- Sets the height of a bought ball caster under a two-wheeled robot. Two posts stand at each caster, and a separate prop of the same length stands at the flange's third hole.
- Measured from the floor: the deck's underside is at 44.8.
- The caster's ball reaches 20.7 below the top of its flange.
- With the tyres unloaded, the ball must hang about 2 above the floor, so that the driven wheels keep their grip.
- An M3 screw runs down from the deck, through the post and the flange, which is 4 thick. In the deck it passes through a slot 3.2 wide, which runs on past the post on both sides.
- The screw's centre is 2.5 from the flange's edge.
- Load: up to 7.6 N along the post when the robot rocks onto one ball.
- 1,200 a year, indoors.

The length is the part's whole purpose: 44.8 - 20.7 - 2 gives 22.1, so the post is 22 long and the ball hangs 2.1 above the floor.

The screw holds everything together, so the post only takes compression and needs no thread. It is a sleeve with a 3.2 mm hole right through. A hexagon 6 across flats leaves 1.4 mm of wall and overhangs the flange's edge by less than 1 mm. Its section is 31 less 8, or 23 mm², so 7.6 N presses it with 0.3 MPa. The screw presses far harder: tightened to 0.1 N m it pulls with about 170 N, which makes 7 MPa in the post and 14 MPa on the 12 mm² that bear beside the deck's slot. PLA stands that, but 0.5 N m, common for M3 in steel, would make about 70 MPa there and crush the end. So tighten the nut to 0.1 N m and no more.

PLA is stiff and cheap enough for this. The post is printed upright on a brim and solid, so the two ends come out flat and square to the screw.

The part in OpenSCAD (millimetres):

```openscad
// Caster post. Its lower end, on the caster's flange, lies on z = 0; the deck is at the top.

$fn = 96;

m3_clear = 3.2;
post_af = 6;
post_h = 22;

eps = 0.01;

module post(across_flats, height, hole) {
    difference() {
        cylinder(d = across_flats / cos(30), h = height, $fn = 6);
        translate([0, 0, -eps])
            cylinder(d = hole, h = height + 2 * eps);
    }
}

post(post_af, post_h, m3_clear);
```
